Mud and stones thrown up by the right drive wheel of an outdoor robot must stay out of its body, and this part closes the space above that wheel. Take the wheel's axle, 200 mm above the ground, and the aluminium body's inner side wall as datum. The tyre is 400 mm across and 120 mm wide, with its middle 99 mm outboard of that wall. The outer side panel's inner face is 161 mm outboard. It has a round wheel opening of 237 mm radius, centred 6 mm behind and 10 mm below the axle, and its lower edge is 43 mm above the axle. At the front a body face cuts the corner at 45 degrees: its inside runs from 297 mm ahead of the axle at the inner wall to 136 mm ahead at the side panel. Two are needed a year.

A liner folded from flats would leave corners where mud collects, and it would meet the round opening badly. I roll one strip of 2 mm aluminium 5052 to a single radius over its whole length, which needs no tool and welds to the aluminium walls.

The inside radius is 237 mm, the same as the opening, so the edge is flush and there is no ledge. Because the arch's centre is offset from the axle, the gap to the tyre is smallest up and forward: 237 − 200 − 11.7 = 25 mm.

The strip spans the 161 mm from inner wall to side panel and ends just above the panel's lower edge at both feet. The outboard part of its front end is cut away in the flat blank, so that after rolling it lies along the 45 degree face.

The model, in FreeCAD:

```python
"""Right arch liner.

The origin is on the ground in the robot's middle plane; the front is toward -x and the right side toward +y.
The wheel's axle is at x = -213, z = 200, and the inner side wall at y = 207.
"""

import math
import FreeCAD as App
import Part
from FreeCAD import Vector

SHEET = 2
TUB_HALF = 207
BODY_HALF = 370
SIDE_FRONT = -350
SKIRT_Z = 243
ARCH_R, ARCH_X, ARCH_Z = 237, -207, 190

FACET_SLANT = SHEET / math.sqrt(2)
FACET_INSIDE = SIDE_FRONT - BODY_HALF + 2 * FACET_SLANT         # x - y on the inner face of the right front facet


def arch_point(radius, angle):
    """A point around the arch's axis, at the inner side wall."""
    return Vector(ARCH_X + radius * math.cos(angle), TUB_HALF, ARCH_Z + radius * math.sin(angle))


def make_right_arch_liner():
    """Follows the arch from sill to sill, and the facet at its front end."""
    wall, knee = BODY_HALF - SHEET, FACET_INSIDE + BODY_HALF - SHEET
    outer = ARCH_R + SHEET

    # The arched sheet, its ends square to the arch
    foot = math.asin((SKIRT_Z + 0.5 - ARCH_Z) / outer)
    rear_out, top_out, front_out = [arch_point(outer, a) for a in (foot, math.pi / 2, math.pi - foot)]
    rear_in, top_in, front_in = [arch_point(ARCH_R, a) for a in (foot, math.pi / 2, math.pi - foot)]
    profile = Part.Wire([
        Part.Arc(rear_out, top_out, front_out).toShape(),
        Part.LineSegment(front_out, front_in).toShape(),
        Part.Arc(front_in, top_in, rear_in).toShape(),
        Part.LineSegment(rear_in, rear_out).toShape(),
    ])
    sheet = Part.Face(profile).extrude(Vector(0, wall - TUB_HALF, 0))

    # The facet's edge runs straight in plan on the outer face, and square through the sheet
    facet_x = FACET_INSIDE + TUB_HALF
    slope = (wall - TUB_HALF) / (knee + 1 - facet_x)
    top_y = TUB_HALF + (ARCH_X - facet_x) * slope
    front_y = top_y - outer * slope
    edges = []
    for radius in (ARCH_R - SHEET, outer + SHEET):
        ellipse = Part.Ellipse(
            Vector(ARCH_X - radius, front_y, ARCH_Z),
            Vector(ARCH_X, top_y, ARCH_Z + radius),
            Vector(ARCH_X, top_y, ARCH_Z),
        )
        edges.append(ellipse.toShape(0, math.pi / 2))
    beyond_facet = Part.makeRuledSurface(edges[0], edges[1]).extrude(Vector(0, BODY_HALF, 0))
    return sheet.cut(beyond_facet)


result = make_right_arch_liner()
Part.show(result)
```
